A counterbalance rod pulls on a robot's link arm with up to 54 kN, through an eye with a spherical roller bearing whose inner ring is 45 mm in the bore, about 58 mm outside and 28 mm wide. The eye goes sideways into a fork with a gap of 48 mm between flat faces of 54 mm, and a pin of 39.98 mm is then pushed through fork and bearing. A bush from each side has to fit the bearing to the pin and centre it in the gap, and has to stay in the bearing while the eye is put in; that makes 3,000 bushes a year.

The bush fills the 2.5 mm between pin and ring, and its collar fills the gap at the side. It is turned from tempered 42CrMo4 tube, which wastes little and holds its shape in so thin a wall.

Its 45.02 mm seat is ground and presses into the ring, so that eye and bushes go into the fork as one unit. The seat is 13 mm long; two of them leave 2 mm between their ends inside the 28 mm ring, so the collars always seat first. The bore is 40.04 mm, for a pin that slides.

Collars of 9.5 mm bring the stack to 28 + 19 = 47 mm, which is 1 mm less than the gap. At 55 mm across they stay within the inner ring. The outer edge tapers to 51 mm over 2 mm and finds its way into the fork.

Pressure on the pin inside the ring is 54,000 / (40 × 26) = 52 MPa.

CAD program (OpenSCAD, mm):

```openscad
/* Eye bush. */

$fn = 96;

LEAD = 0.5;
SLIP = 0.04;
TIGHT = 0.02;
EYE_BEARING = [45, 85, 28];
ROD_PIN_SIZE = 40;
FORK_GAP = 48;
EYE_COLLAR = 55;

start = (EYE_BEARING[2] - FORK_GAP + 1) / 2;
end = 13;
taper_d = 51;
taper_length = 2;

collar_r = EYE_COLLAR / 2;
bush_r = (EYE_BEARING[0] + TIGHT) / 2;
bore_r = (ROD_PIN_SIZE + SLIP) / 2;

rotate_extrude()
    polygon([
        // outside
        [taper_d / 2, start],
        [collar_r, start + taper_length],
        [collar_r, -LEAD],
        [collar_r - LEAD, 0],
        [bush_r, 0],
        [bush_r, end - LEAD],
        [bush_r - LEAD, end],
        // inside
        [bore_r + LEAD, end],
        [bore_r, end - LEAD],
        [bore_r, start + LEAD],
        [bore_r + LEAD, start],
    ]);
```
